Two levelling rods of a robot each hang at one end on a 30 mm pin that is screwed into a casting, ductile iron in one case and A356 aluminium in the other. The collar sits on the pin between casting and rod and carries the pin's preload of 60 kN. From the middle of the rod's bearing, the inner ring (30 mm bore) ends at 12.5, the rod's eye at 17, and the casting's counterbored seat, 61 across, lies at 25. The eye's opening on this side is 55 wide, and the eye swings past the collar. Rod forces reach 10 kN and reverse. With two per robot, 1,000 are made each year.

Pressure on the soft casting decides the shape. A plain 38 mm sleeve would leave about 350 mm² of contact and press with 170 MPa, too much for A356. A 60 mm flange brings 1,950 mm² into play, which makes 31 MPa.

The flange is 7 mm thick, from 25 to 18, so it stays 1 mm clear of the swinging eye. From there a 38 mm nose, 5.5 long, reaches through the eye's opening to the inner ring. The nose's end is the narrowest place: the chamfers on nose and ring leave about 270 mm² of contact, where 60,000 N give 220 MPa, which heat-treated 42CrMo4 carries.

The flange drops into the counterbore with 1 mm of play. The 30.2 mm bore lets the collar slide onto the pin. Both ends are turned, and the surface is blackened.

The part in build123d (millimetres):

```python
"""Pin collar. z = 0 is the middle of the rod's bearing, and the casting lies toward -z.
It spreads the pin's 60 kN of preload over 1,950 mm2 of the casting: 31 MPa, and 44 at the flange's edge with the rod's 10 kN."""

from build123d import *

def grid(xs, ys):
    return [(x, y) for x in xs for y in ys]


def pair(half, middle=0):
    return middle - half, middle + half


LEAD_IN = 0.8
PIN_SEAT = 21
COLLAR_D, COLLAR_SINK = 60, 4  # the two overhung pins stand on collars that are sunk into their bosses
EYE_HALF = 17
EYE_GRIP = 12.5


def turned(steps, bores=(), edge=LEAD_IN):
    """A shaft along z from (diameter, from, to) steps, less its bores, with its outside corners chamfered."""
    with BuildPart() as part:
        with BuildSketch(Plane.XZ) as section:
            for rows, mode in ((steps, Mode.ADD), (bores, Mode.SUBTRACT)):
                for d, z0, z1 in rows:
                    with Locations((0, z0)):
                        Rectangle(d / 2, z1 - z0, align=Align.MIN, mode=mode)
            face = section.face()
            corners = [v for v in section.vertices() if v.X > 0 and sum(face.is_inside((v.X + x, v.Y + y)) for x, y in grid(pair(0.01), pair(0.01))) == 1]
            corners = [v for v in corners if all(e.length > 2.1 * edge for e in section.edges() if v in e.vertices())]
            if edge and corners:
                chamfer(corners, edge)
        revolve(axis=Axis.Z)
    return part.part


flange, top = -EYE_HALF - 1, -EYE_GRIP

result = turned([(COLLAR_D, -PIN_SEAT - COLLAR_SINK, flange), (38, flange, top)], [(30.2, -PIN_SEAT - COLLAR_SINK, top)], 0.5)
```
